- Encloses a belt drive on the side of a robot's upper arm, against dust, rain and fingers.
- Datum: the shoulder's axis on the flat seat, y up the arm, x to the left as seen from outside.
- The seat's edge follows arcs of 64 mm about (0, 320), 23 about (−60, 138), 23 about (22, 136) and 299 about (214, 190), joined by tangents.
- M4 threads, 10 deep, at (−70, 215), (30, 131), (−37, 358) and (37, 358).
- A pulley 67 mm across at (0, 320) stands out 17 mm. A smaller one, 35 across at (−31, 161), has a shaft that stands out 22 mm.
- Branches brush along it. It comes off for belt tension.
- Two a year.

Two domed covers a year can't pay for a mould, and a curved outline like this is slow to fold from sheet. Printing it in nylon powder costs the same whatever the shape, and PA12 gives way under a branch instead of denting.

The height follows from the motor's shaft. It stands out 22 mm, the inside is 23.5 mm deep, and a 2.5 mm wall makes 26 mm. The outline keeps 3 mm inside the seat's edge, so the whole rim bears and can be bedded on gasket compound. Sides leaning by 5° and a 15 mm rounded edge let branches slide off.

Four posts of 12 mm take the screws. Their heads are sunk to 8 mm above the seat, so M4 × 16 is long enough and nothing catches. The posts' feet are bedded on the compound too, or rain would seep in along the screws. The posts also carry the clamping force past the thin dome.

The part in build123d (millimetres):

```python
"""Far arm cover. Its seat lies on XY, and it rises toward -Z, away from the arm."""

import math
from functools import cache
from build123d import *

X = Vector(1, 0, 0)
Z = Vector(0, 0, 1)
CUT = Mode.SUBTRACT
CLEAR = {2.5: 2.9, 3: 3.4, 4: 4.5, 5: 5.5, 6: 6.6, 8: 9, 10: 11}  # clearance holes of metric screws
UPPER_ARM = 320
DRAFT = 1.2
COVER_H = 26
COVER_WALL = 2.5
ARM_CHEEK = [(-60, 138, 26), (22, 136, 26), (0, UPPER_ARM, 67), (214, 190, 302)]
ARM_COVER = [(x, y, r - 6) for x, y, r in ARM_CHEEK]
ARM_COVER_SCREWS = [(-70, 215), (30, 131), (-37, 358), (37, 358)]
CLIP_SCREWS = (-21, 21)


def outline(spots, inset=0.0, z=0.0):
    """The face inside round corners (x, y, radius) that are joined by their tangents."""
    spots, edges = [(Vector(x, y, z), r - inset) for x, y, r in spots], []
    normals = []
    for (a, ra), (b, rb) in zip(spots, spots[1:] + spots[:1]):
        normals.append(math.atan2((b - a).Y, (b - a).X) - math.acos((ra - rb) / (b - a).length))
    for k, (centre, r) in enumerate(spots):
        before, after = normals[k - 1], normals[k]
        sweep = (after - before) % math.tau if r > 0 else -((before - after) % math.tau)
        rim = lambda angle, c=centre, r=r: c + Vector(math.cos(angle), math.sin(angle)) * r
        edges.append(Edge.make_three_point_arc(rim(before), rim(before + sweep / 2), rim(after)))
        edges.append(Edge.make_line(rim(after), rim(after, *spots[(k + 1) % len(spots)])))
    return Face(Wire(edges))


def slab(spots, z0, z1, edge=0, inset=0.0, draft=DRAFT, top=None):
    """An outline raised from z0 to z1 with draft, or lofted to a second outline, with its far edge rounded."""
    lean = 0 if top else abs(z1 - z0) * math.tan(math.radians(draft))
    if lean or top:
        solid = Solid.make_loft([outline(spots, inset, z0).outer_wire(), outline(top or spots, inset + lean, z1).outer_wire()], ruled=True)
    else:
        solid = Solid.extrude(outline(spots, inset, z0), (0, 0, z1 - z0))
    return solid.fillet(edge, solid.faces().sort_by(Axis.Z)[-1 if z1 > z0 else 0].edges()) if edge else solid


def peg(d, z0, z1, centre=(0, 0), draft=2):
    """A round boss, d across at z1 and wider by its draft at z0."""
    foot = d / 2 + abs(z1 - z0) * math.tan(math.radians(draft))
    plane = Plane((*centre, z0), x_dir=X, z_dir=Z if z1 > z0 else -Z)
    return Solid.make_cone(foot, d / 2, abs(z1 - z0), plane) if draft else Solid.make_cylinder(d / 2, abs(z1 - z0), plane)


def discs(d, z0, z1, spots=((0, 0),), mode=Mode.ADD):
    """In the open BuildPart: cylinders along Z."""
    add([peg(d, z0, z1, spot, 0) for spot in spots], mode=mode)


def cover(spots, screws, m, height, edge, clip=None):
    """In the open BuildPart: a domed cover on XY, with sunk screws, and, if clip is given, with two bosses inside for a conduit clip. Its rim and the feet of its posts are bedded on silicone gasket compound."""
    skin = slab(spots, 0, height, edge, draft=5)
    add(skin)
    room = slab(spots, 0, height - COVER_WALL, edge - COVER_WALL, inset=COVER_WALL, draft=5)
    clips = [(clip[0] + k, clip[1]) for k in CLIP_SCREWS] if clip else []
    add(room.cut(*[peg(2 * m + 4, -1, height, spot, 0) for spot in screws], *[peg(9, height - 10, height, spot, 0) for spot in clips]), mode=CUT)
    discs(CLEAR[m], -1, height, screws, CUT)
    discs(2 * m, 2 * m, height + 1, screws, CUT)
    if clips:
        discs(2.8, height - 11, height + 1, clips, CUT)


@cache
def make_far_arm_cover():
    with BuildPart() as part:
        cover(ARM_COVER, ARM_COVER_SCREWS, 4, COVER_H, 15)
        mirror(about=Plane.XY, mode=Mode.REPLACE)
    return part.part


result = make_far_arm_cover()
```
